- Job: close all 96 wells of a lab plate, be peeled off, washed and used again. Nothing else holds it on.
- Wells: fixed glass tubes, bore 6.0 +-0.1 mm, outside 8 mm, rounded lips; 12 x 8 at 9 mm pitch, centred on the plate.
- Room, from the lip plane: 2.5 mm above; deck 3 mm or more below. Plan 127.76 x 85.48 mm, with a cut corner at H1. The way round must be obvious.
- Headspace: 300 microlitres or more per well.
- Needles of 0.5 to 0.8 mm pierce any well from above with 6 N at most, dragging about 0.6 N on the way out; the hole must close.
- Hand forces: 50 N at one spot to fit, 25 N to peel.
- Environment: water and ethanol samples; -80 C on the plate; bleach and a 121 C autoclave off it.
- 30 g at most; 100,000 a year.

Rigid bores and no clamp call for a soft plug in every well. Silicone suits both freezer and autoclave best, though its stiffening at -80 C must be tested, and at this volume liquid silicone injection makes web and plugs in one shot.

Barrels are 6.5 mm across, so 0.3 to 0.7 mm tight if held to 0.1 mm. Cold takes about 0.2 mm of that. A tapered pocket behind each plug leaves most of the barrel a wall of 1.3 to 1.4 mm that can flex under hand force, and funnels the needle to a 0.6 mm membrane. A cone leads each plug in.

Collars 1 mm high land on the lips. With the 0.8 mm web, that puts 1.8 mm above the glass. The rim reaches 2 mm below the lips, so it clears the deck by 1 mm and still gives fingers a hold. One corner is cut to match the plate.

Beads along rows and columns carry rubber and air to the rim. The mould parts on the outer wall, away from the sealing faces.

CAD program (CadQuery, mm):

```python
"""Mat, lying on its back with the plugs up: turned over for use. Z = 0 is the back; the glass lips meet the collars at Z = 1.8."""

import cadquery as cq
from math import radians, sqrt, tan

PITCH = 9
COLUMNS, ROWS = 12, 8
LENGTH, WIDTH = 123, 80
WEB = 0.8
RIM_W, RIM_H = 3, 3.8
CORNER_R = 1.5
CORNER_CUT = 5.7  # goes over the plate's cut corner at H1
EDGE_R, ROOT_R = 0.3, 0.2
DRAFT = 2
SEAM_Z, SEAM_STEP = 1.3, 0.1  # the mould parts at this step in the outer wall, which hides a mismatch of its plates
BEAD_W, BEAD_H = 1.1, 0.75
GATE_PAD_D = 3
GATE_PAD_H = 0.1
PLUG_D, PLUG_H = 6.5, 2.6  # held to 0.1: 0.3 to 0.7 tight in the insert, of which -80 C takes 0.2
PLUG_DRAFT = 0.5
CONE_H, TIP_D = 1.7, 1.3
COLLAR_D, COLLAR_H, COLLAR_R = 7.9, 1, 0.2
ROOT_BREAK = 0.1  # blends at the roots of collar and barrel, against tearing, drawn as chamfers
POCKET_D, POCKET_TIP_D = 4, 0.9  # leaves a wall of 1.3 to 1.4, squeezed by 0.25
FUNNEL_H = 1.6
MEMBRANE = 0.6  # the thinnest wall
COLLAR_Z = WEB + COLLAR_H
SHOULDER_Z = COLLAR_Z + PLUG_H
TIP_Z = SHOULDER_Z + CONE_H
LEAN = tan(radians(DRAFT))
WELLS = cq.Workplane("XY").rarray(PITCH, PITCH, COLUMNS, ROWS)


def outline(inset=0, radius=0):
    """The mat's plan with its cut corner, so far inside the outer wall."""
    x, y = LENGTH / 2 - inset, WIDTH / 2 - inset
    cut = CORNER_CUT - inset * (2 - sqrt(2))
    plan = cq.Sketch().polygon([(-x, -y), (x - cut, -y), (x, cut - y), (x, y), (-x, y), (-x, -y)])
    if radius:
        plan = plan.vertices().fillet(radius).reset()
    return plan


def revolved(*corners):
    """A round body from the corners of its half section: radius, height and rounding."""
    section = cq.Sketch().polygon([corner[:2] for corner in corners + corners[:1]])
    for x, z, radius in corners:
        if radius:
            section = section.vertices(cq.selectors.NearestToPointSelector((x, z, 0))).fillet(radius).reset()
    return cq.Workplane("XZ").placeSketch(section).revolve(360, (0, 0, 0), (0, 1, 0))


def plug():
    """Collar, barrel and cone, standing on the web."""
    collar, barrel = COLLAR_D / 2, PLUG_D / 2 + PLUG_H * tan(radians(PLUG_DRAFT))
    return revolved((0, WEB, 0), (collar + ROOT_BREAK, WEB, 0), (collar, WEB + ROOT_BREAK, 0),
                    (collar - COLLAR_H * LEAN, COLLAR_Z, COLLAR_R),
                    (barrel + ROOT_BREAK, COLLAR_Z, 0), (barrel, COLLAR_Z + ROOT_BREAK, 0),
                    (PLUG_D / 2, SHOULDER_Z, EDGE_R), (TIP_D / 2, TIP_Z, 0), (0, TIP_Z, 0))


def pocket():
    """The hollow of one plug, open to the back."""
    depth = TIP_Z - MEMBRANE - FUNNEL_H
    return revolved((0, 0, 0), (POCKET_D / 2, 0, 0), (POCKET_D / 2 - depth * LEAN, depth, 0),
                    (POCKET_TIP_D / 2, TIP_Z - MEMBRANE, 0), (0, TIP_Z - MEMBRANE, 0))


def tray():
    """The room inside the rim, from the web up."""
    return (
        cq.Workplane("XY", origin=(0, 0, WEB + RIM_H))
        .placeSketch(outline(RIM_W - RIM_H * LEAN))
        .extrude(-RIM_H, taper=DRAFT)
        .faces("<Z").edges().fillet(ROOT_R)
    )


one_plug, one_pocket, room = plug().val(), pocket().val(), tray()
seam = cq.Workplane("XY", origin=(0, 0, SEAM_Z))
back = seam.placeSketch(outline(0, CORNER_R)).extrude(-SEAM_Z, taper=DRAFT)
rim = seam.placeSketch(outline(SEAM_STEP, CORNER_R - SEAM_STEP)).extrude(RIM_H - SEAM_Z, taper=DRAFT)

# Web and rim, drafted both ways from the seam
mat = back.union(rim).faces("<Z or >Z").edges().fillet(EDGE_R).cut(room)

# Round-topped beads along the rows and the columns, from rim to rim
bead_side = WEB + BEAD_H - BEAD_W / 2
bead = (
    cq.Sketch()
    .segment((-BEAD_W / 2, WEB / 2), (BEAD_W / 2, WEB / 2))
    .segment((BEAD_W / 2, bead_side))
    .arc((0, WEB + BEAD_H), (-BEAD_W / 2, bead_side))
    .close()
    .assemble()
)
for plane, count, span in (("YZ", ROWS, LENGTH), ("XZ", COLUMNS, WIDTH)):
    beads = (
        cq.Workplane(plane)
        .workplane(offset=-(span - RIM_W) / 2)
        .rarray(PITCH, 1, count, 1)
        .placeSketch(bead)
        .extrude(span - RIM_W)
    )
    mat = mat.union(beads)

# Pad opposite the gate
mat = mat.union(cq.Workplane("XY", origin=(0, 0, WEB)).circle(GATE_PAD_D / 2).extrude(GATE_PAD_H))

# Hollow plugs
mat = mat.union(WELLS.eachpoint(lambda loc: one_plug.moved(loc)))
mat = mat.cut(WELLS.eachpoint(lambda loc: one_pocket.moved(loc)))

result = mat
```
